We need 2,000,000 sterile, single-use 96-well culture plates a year. Cells are viewed through the floors.

Datum: foot centre, on the bench; A1 is back left.
- Nests: foot 127.76 x 85.48 mm, corners R3.18, flange 6.1 high. Plate top at 14.35.
- Wells: 12 x 8, pitch 9, A1 at (−49.5, 31.5). Each needs 0.3 ml and 0.25 cm² flat, underside 1 or more up.
- Lid, 18.5 g: skirt opening 124.6 x 82.6 at height 6.85, narrowing 2° a side upward, A1 corner cut 6 at 45°. Pads land on the top edge at x = 0, ±36 and y = ±27, reaching 1.5 in from guide legs 123.4 x 81.4 apart. Rings of 8.6 bore surround the wells down to 14.05.
- Stacking: the foot drops over a lid ridge 124.16 x 81.88, 1 high, or onto an open plate.

Loads: 10 N stacked; 1,000 g spin with 0.2 ml a well, foot supported only. Gloved hands grip the foot.

The spin sizes this part, because the wells must hang from a frame that stands only on its foot. Clear medical polystyrene, injection moulded, gives the optical floors and the volume.

Bores taper from 6.9 to 6.5 mm over 11 mm: 0.39 ml, with the underside 2.35 up. Webs from 0.9 thick and a 1 mm base tie the wells into one block, and pockets open from above avoid thick lumps. A 1.5 deck carries the block, with R1.2 blends under the outer wells.

Well rims narrow to 7.9, which leaves 0.38 a side inside the lid's rings when centred. The upper wall starts at 123.6 x 81.6 with 2° of draft and a 5.7 corner cut, to follow the skirt.

Ten gussets stand under the lid's pads. Their toes, 1.3 up, clear the ridge of a lid below and rest on the rim of an open plate.

Grip ribs are sunk into the long sides of the foot. A 0.4 deep flat in its right end keeps the gate stub inside the footprint.

The model, in build123d:

```python
"""Plate."""

from math import radians, sqrt, tan
from build123d import *

WALL = 1.2
WALL_DRAFT = 2
FINE_DRAFT = 1
EDGE_R = 0.3
ROOT_R = 0.4
LEAST_CORNER_R = 1.0
FOOT_L, FOOT_W, FOOT_R = 127.76, 85.48, 3.18
FOOT_WALL = 1.5  # keeps a full wall behind the grip ribs
FLANGE_H = 6.1
PLATE_H = 14.35
GRIP_RIBS, GRIP_PITCH = 128, 0.8  # the far side has the same band
GRIP_CREST, GRIP_ROOT = 0.1, 0.35  # below the face of the foot
GATE_FLAT_W, GATE_FLAT_DEPTH = 6, 0.4  # in the right end, keeps the gate's stub inside the footprint
BODY_L, BODY_W, BODY_R = 123.6, 81.6, 1.8
BODY_CUT = 5.7  # the corner at A1, which keys the lid
RIM_W, RIM_H, RIM_DRAFT = 1.0, 1.0, 15  # height and slope
DECK_Z = PLATE_H - RIM_H
DECK_T = 1.5  # carries the wells in a centrifuge
COLUMNS, ROWS, PITCH = 12, 8, 9
MOUTH_D, FLOOR_D = 6.9, 6.5
WELL_DEPTH = 11
WELL_OD, WELL_TOP_D = 8.1, 7.9  # each rim narrows from the deck up, to nest in its ring of the lid
HANGER_D, HANGER_R = 8.8, 1.2  # the outer wells carry the rest: they thicken toward the deck and blend into its underside
FLOOR_R = 0.15
FLOOR_T = 1.0
WEB_T = 0.9  # between neighbouring wells
FLOOR_Z = PLATE_H - WELL_DEPTH
SIDE_STATIONS, END_STATIONS = (-36, 0, 36), (-27, 27)
GUSSET_SIDE, GUSSET_END = 6.5, 8.5  # reach from the foot's face, under the deck
GUSSET_T, GUSSET_TOE_T = 1.2, 0.7  # taper
GUSSET_TOE, GUSSET_Z = 4.5, 1.3  # the toe clears the ridge of a lid below, and spans the rim of an open plate below


def lean(height, angle):
    """How far a drafted face moves in over this height."""
    return height * tan(radians(angle))


def outline(length, width, radius, cut=0, inset=0):
    """A round-cornered rectangle, with its A1 corner cut off, drawn in all round by inset."""
    with BuildSketch() as sketch:
        Rectangle(length - 2 * inset, width - 2 * inset)
        if cut:
            chamfer(sketch.vertices().group_by(Axis.X)[0].sort_by(Axis.Y)[-1], cut - (2 - sqrt(2)) * inset)
        fillet(sketch.vertices(), max(radius - inset, LEAST_CORNER_R))
    return sketch.sketch


def wells(z):
    """The axis of every well, at height z."""
    return Locations([Pos(Z=z) * place for place in GridLocations(PITCH, PITCH, COLUMNS, ROWS).local_locations])


def outer_wells(z):
    """The axes of the wells in the first and last row and column, at height z."""
    grid = GridLocations(PITCH, PITCH, COLUMNS, ROWS).local_locations
    return Locations([Pos(Z=z) * place for i, place in enumerate(grid) if i // ROWS in (0, COLUMNS - 1) or i % ROWS in (0, ROWS - 1)])


def stations(length, width):
    """The stations on the long sides and on the ends of a rectangle; each one's y axis points outward."""
    sides = [Rot(Z=turn) * Pos(x, width / 2) for turn in (0, 180) for x in SIDE_STATIONS]
    ends = [Rot(Z=turn) * Pos(y, length / 2) for turn in (90, 270) for y in END_STATIONS]
    return sides, ends


def gusset(reach):
    with BuildPart() as rib:
        with BuildSketch(Plane.XY.offset(GUSSET_Z)):
            SlotOverall(GUSSET_TOE, GUSSET_TOE_T, rotation=90, align=(Align.MAX, Align.CENTER))
        with BuildSketch(Plane.XY.offset(DECK_Z - DECK_T)):
            SlotOverall(reach, GUSSET_T, rotation=90, align=(Align.MAX, Align.CENTER))
        loft(ruled=True)
    return rib.part


def blended_cone(root_d, tip_d, height, radius):
    """A well's outside that blends into the deck at z = 0, and stands up or hangs down from it by height."""
    with BuildPart() as cone:
        with BuildSketch(Plane.XZ) as half:
            Polygon((0, -height / 10), (root_d / 2 + 2 * radius, 0), (root_d / 2, 0), (tip_d / 2, height), (0, height), align=None)
            fillet(half.vertices().sort_by(Axis.X)[-2], radius)
        revolve()
    return cone.part


def underside():
    """The hollow under the plate: all but the gussets, the wells and their common base."""
    ceiling, base = DECK_Z - DECK_T, FLOOR_Z - FLOOR_T
    drop = ceiling - base
    with BuildPart() as hollow:
        extrude(outline(FOOT_L, FOOT_W, FOOT_R, inset=FOOT_WALL), FLANGE_H - WALL, taper=FINE_DRAFT)
        fillet(hollow.edges().group_by(Axis.Z)[-1], ROOT_R)
        extrude(outline(BODY_L, BODY_W, BODY_R, BODY_CUT, WALL - lean(FLANGE_H, WALL_DRAFT)), ceiling, taper=WALL_DRAFT)
        fillet(hollow.edges().group_by(Axis.Z)[-1], ROOT_R)
        with BuildSketch(-Plane.XY.offset(ceiling)):
            Rectangle((COLUMNS - 1) * PITCH + 2 * WEB_T, (ROWS - 1) * PITCH + 2 * WEB_T)
        extrude(amount=drop, taper=FINE_DRAFT, mode=Mode.SUBTRACT)
        with outer_wells(ceiling):
            add(blended_cone(HANGER_D, HANGER_D - 2 * lean(drop, WALL_DRAFT), -drop, HANGER_R), mode=Mode.SUBTRACT)
        sides, ends = stations(FOOT_L, FOOT_W)
        with Locations(sides):
            add(gusset(GUSSET_SIDE), mode=Mode.SUBTRACT)
        with Locations(ends):
            add(gusset(GUSSET_END), mode=Mode.SUBTRACT)
    return hollow.part


def chimney():
    """The outside of one well, from the level of its floor, z = 0, up to its rim."""
    deck = WELL_DEPTH - RIM_H
    with BuildPart() as well:
        with BuildSketch(Plane.XZ):
            Polygon((0, 0), (WELL_OD / 2 + lean(deck, FINE_DRAFT), 0), (WELL_OD / 2, deck),
                    (WELL_TOP_D / 2, WELL_DEPTH), (0, WELL_DEPTH), align=None)
        revolve()
    return well.part


def relief():
    """The room round the wells, open from above: the sunk deck, and a pocket between each four wells."""
    with BuildPart() as room:
        inset = lean(PLATE_H - FLANGE_H, WALL_DRAFT) + RIM_W
        with BuildSketch(Plane.XY.offset(PLATE_H)):
            add(outline(BODY_L, BODY_W, BODY_R, BODY_CUT, inset))
        extrude(amount=-RIM_H, taper=RIM_DRAFT)
        fillet(room.edges().group_by(Axis.Z)[0], EDGE_R)
        with outer_wells(DECK_Z):
            add(blended_cone(WELL_OD, WELL_TOP_D, RIM_H, EDGE_R), mode=Mode.SUBTRACT)
        with BuildSketch(-Plane.XY.offset(PLATE_H)):
            with GridLocations(PITCH, PITCH, COLUMNS - 1, ROWS - 1):
                Rectangle(PITCH - WEB_T, PITCH - WEB_T)
        extrude(amount=WELL_DEPTH, taper=FINE_DRAFT)
        with wells(FLOOR_Z):
            add(chimney(), mode=Mode.SUBTRACT)
    return room.part


def bore():
    """The inside of one well, tapered down to a flat floor at z = 0."""
    with BuildPart() as well:
        Cone(FLOOR_D / 2, MOUTH_D / 2, WELL_DEPTH, align=(Align.CENTER, Align.CENTER, Align.MIN))
        fillet(well.edges().sort_by(Axis.Z)[0], FLOOR_R)
    return well.part


with BuildPart() as plate:
    # Foot and upper wall
    extrude(outline(FOOT_L, FOOT_W, FOOT_R), FLANGE_H, taper=FINE_DRAFT)
    fillet(plate.edges().group_by(Axis.Z)[-1], EDGE_R)
    with BuildSketch(Plane.XY.offset(FLANGE_H)):
        add(outline(BODY_L, BODY_W, BODY_R, BODY_CUT))
    extrude(amount=PLATE_H - FLANGE_H, taper=WALL_DRAFT)
    fillet(plate.edges().group_by(Axis.Z)[-1], EDGE_R)
    # Grip ribs, sunk into both long sides of the foot
    half = GRIP_RIBS * GRIP_PITCH / 2
    ribs = [(i * GRIP_PITCH / 2 - half, FOOT_W / 2 - (GRIP_CREST if i % 2 else GRIP_ROOT)) for i in range(2 * GRIP_RIBS + 1)]
    with BuildSketch():
        Polygon(*ribs, (half + WALL, FOOT_W / 2 + WALL), (-half - WALL, FOOT_W / 2 + WALL), align=None)
    band = extrude(amount=FLANGE_H + EDGE_R, dir=(0, -lean(1, FINE_DRAFT), 1), mode=Mode.PRIVATE)
    add([band, band.rotate(Axis.Z, 180)], mode=Mode.SUBTRACT)
    # Gate flat, sunk into the right end of the foot between two ramps
    with BuildSketch(Pos(FOOT_L / 2 - GATE_FLAT_DEPTH, 0)):
        Polygon((0, GATE_FLAT_W / 2), (0, -GATE_FLAT_W / 2), (WALL, -GATE_FLAT_W), (WALL, GATE_FLAT_W), align=None)
    extrude(amount=FLANGE_H + EDGE_R, dir=(-lean(1, FINE_DRAFT), 0, 1), mode=Mode.SUBTRACT)
    add(underside(), mode=Mode.SUBTRACT)
    add(relief(), mode=Mode.SUBTRACT)
    with wells(FLOOR_Z):
        add(bore(), mode=Mode.SUBTRACT)

result = plate.part
```
